Wheel of the spur pair that drives the roll axis of a robot's wrist.

The pinion has 23 teeth of module 2, 20° pressure angle, 14 mm wide, on 69 mm centres. The wheel must halve its speed. It sits on the end of a hollow shaft, on a journal ground to 50.01 mm that stands 14 mm out from a spacer. A 5 × 5 × 12 key lies in the journal, its middle 7 mm from the end. The next gear's face is 19 mm from the spacer.

The shaft turns at up to 1,780 rpm, in both directions, and carries 30 N m at the reducer's peak. Play in this mesh shows at the weld gun, but the mesh must never bind. It runs in grease. We need 400 a year.

Half speed on 69 mm centres means 46 teeth, with a tip diameter of 96 mm. At 30 N m the tooth force is 30 / 0.046 = 650 N, about 23 N/mm² over face width times module. That is light, but the drive reverses all day, so wear matters more than strength. I use 16MnCr5, hobbed and case-hardened. The quench distorts the teeth, and at 1,780 rpm they meet at 8.6 m/s, so their flanks are honed after hardening. The model leaves the honing out.

The wheel is a plain disc 14 mm wide. It matches the pinion, ends flush with the journal, and leaves 5 mm to the next gear.

The bore is ground after hardening to 49.98, which gives 0.03 mm of press on the journal, so the gear cannot rock as the torque reverses. A broached keyway backs up the press. Lead-ins of 0.5 mm at both ends of the bore start it straight.

Each tooth is cut 0.09 mm thin. With a pinion cut likewise, the mesh has 0.18 mm of backlash, some of which growth in the quench will take up.

The model, in CadQuery:

```python
"""R gear."""

import math
import cadquery as cq


def spoke(radius, angle):
    return radius * math.cos(math.radians(angle)), radius * math.sin(math.radians(angle))


LEAD_IN = 0.5
PRESS = 0.03  # between a hub and what is pressed into it
OVER = 0.01
KEY_5 = (5, 5, 2.3)
BEARING_6010 = (50, 80, 16)
WRIST_MODULE = 2
SHAFT_GEAR_TEETH = 46
GEAR_W = 14
BACKLASH = 0.045
SHAFT_D = BEARING_6010[0]


def flank(module, teeth, backlash, radius):
    """Half the angle that a 20 degree involute tooth takes up at this radius."""
    pitch, pressure = module * teeth / 2, math.radians(20)
    roll = math.acos(min(pitch * math.cos(pressure) / radius, 1))
    return (math.pi * module / 2 - backlash) / (2 * pitch) + math.tan(pressure) - pressure - math.tan(roll) + roll


def tip_d(module, teeth):
    return module * (teeth + 2)


def spur(module, teeth):
    """The outline of a spur gear with a tooth on +x."""
    tip, root, step = tip_d(module, teeth) / 2, module * (teeth / 2 - 1.25), 360 / teeth
    radii = [root + 0.22 * module, (root + tip) / 2, tip]
    half = [math.degrees(flank(module, teeth, BACKLASH * module, r)) for r in radii]
    outline = cq.Workplane("XY").moveTo(*spoke(radii[0], -half[0]))
    for k in range(teeth):
        rise, fall = ([spoke(r, k * step + side * a) for r, a in zip(radii, half)] for side in (-1, 1))
        outline = (
            outline.threePointArc(rise[1], rise[2])
            .threePointArc(spoke(tip, k * step), fall[2])
            .threePointArc(fall[1], fall[0])
            .threePointArc(spoke(root, (k + 0.5) * step), spoke(radii[0], (k + 1) * step - half[0]))
        )
    return outline.close()


bore = SHAFT_D + OVER - PRESS

wheel = (
    spur(WRIST_MODULE, SHAFT_GEAR_TEETH)
    .extrude(GEAR_W)
    .cut(cq.Workplane("XY").circle(bore / 2).extrude(GEAR_W))
    .edges(cq.selectors.BoxSelector((-1, -1, -1), (1, 1, GEAR_W + 1)))
    .chamfer(LEAD_IN)
)

keyway = cq.Workplane("XY").box(SHAFT_D / 2 + KEY_5[2], KEY_5[0], 2 * GEAR_W, centered=(False, True, False))

result = wheel.cut(keyway)
```
